- Keeps the case of a shaft-mounted encoder from turning, while the case follows the shaft's small movements. Datum: the shaft's axis.
- Fixed side: two posts with M2.5 screws at x = ±16 mm.
- Encoder side: two feet with M2 screws at y = ±12.75 mm. Posts and feet lie against opposite faces of the piece.
- A 7.8 mm shaft turns through the middle, at up to 8,000 rpm.
- Movement to allow: about 0.15 mm along the axis as the motor warms, plus the shaft's run-out.
- Any twist of the case shows up as a position error.
- Room: 40 mm diameter, but 37.8 mm on both sides of each post, where the four legs of a plastic holder reach past the piece, and only 18 mm from the axis toward −y, where the motor's leads pass. Up to about 100 °C.
- 20,000 a year.

The case must be held stiffly about the axis and softly along it, which a flat spring does by its proportions. I blank it from hard 301 strip, 0.25 mm thick, and it needs no bends.

The working parts are the four sides of a 26.3 mm square, each only 0.8 mm wide. A strip of that section is (0.8 / 0.25)², or about ten times, stiffer in the plane than out of it. Two opposite sides carry ears for the posts at their middles. The other two carry pads for the encoder's feet. Movement has to pass through the thin sides between them.

Diagonal braces, 2.4 mm wide, tie the corners to a central ring, so the square can't lean into a diamond when the case is twisted. The ring's 10 mm bore clears the shaft by 1.1 mm all round.

Inside corners have 0.6 mm fillets, since the leaves flex continually.

The part in CadQuery (millimetres):

```python
"""Spring plate. A braced square of four thin leaves: stiff against turning, but it gives to the shaft's run-out and growth."""

import cadquery as cq

POST_R = 16
SPRING_PLATE_T = 0.25
SPRING_HUB_D, SPRING_PLATE_BORE, LEAF_W, BRACE_W, EAR_W, EAR_ROOT = 17, 10, 0.8, 2.4, 5, 0.6
POST_CLEAR, FOOT_CLEAR = 2.9, 2.2
ENCODER_SCREW_R = 12.75

SPRING_PLATE_W = 2 * ENCODER_SCREW_R + LEAF_W


def is_corner(edge):
    """Whether the sides that share the upright edge meet at an angle: not at the ears' ends or the plate's round corners."""
    x, y = abs(edge.Center().x), abs(edge.Center().y)
    return x < POST_R - EAR_ROOT and x + y < SPRING_PLATE_W - BRACE_W


posts = [(POST_R, 0), (-POST_R, 0)]
feet = [(0, ENCODER_SCREW_R), (0, -ENCODER_SCREW_R)]

plate = (
    cq.Workplane("XY")
    .rect(SPRING_PLATE_W, SPRING_PLATE_W)
    .rect(SPRING_PLATE_W - 2 * LEAF_W, SPRING_PLATE_W - 2 * LEAF_W)
    .extrude(SPRING_PLATE_T)
)
brace = cq.Workplane("XY").rect(2 * SPRING_PLATE_W, BRACE_W).extrude(SPRING_PLATE_T)
for angle in (45, -45):
    plate = plate.union(brace.rotate((0, 0, 0), (0, 0, 1), angle))
blank = (
    cq.Workplane("XY")
    .rect(SPRING_PLATE_W, SPRING_PLATE_W)
    .extrude(SPRING_PLATE_T)
    .edges("|Z")
    .fillet(BRACE_W / 2)
)
plate = plate.intersect(blank)
plate = plate.union(cq.Workplane("XY").circle(SPRING_HUB_D / 2).extrude(SPRING_PLATE_T))

# Ears for the posts, pads for the encoder's feet
ear_x = (POST_R + ENCODER_SCREW_R) / 2
plate = (
    plate
    .union(
        cq.Workplane("XY")
        .pushPoints([(ear_x, 0), (-ear_x, 0)])
        .rect(POST_R - ENCODER_SCREW_R, EAR_W)
        .extrude(SPRING_PLATE_T)
    )
    .union(cq.Workplane("XY").pushPoints(posts + feet).circle(EAR_W / 2).extrude(SPRING_PLATE_T))
)
plate = plate.edges("|Z").filter(is_corner).fillet(EAR_ROOT)

holes = (
    cq.Workplane("XY")
    .circle(SPRING_PLATE_BORE / 2)
    .extrude(SPRING_PLATE_T)
    .pushPoints(posts)
    .circle(POST_CLEAR / 2)
    .extrude(SPRING_PLATE_T)
    .pushPoints(feet)
    .circle(FOOT_CLEAR / 2)
    .extrude(SPRING_PLATE_T)
)

result = plate.cut(holes)
```
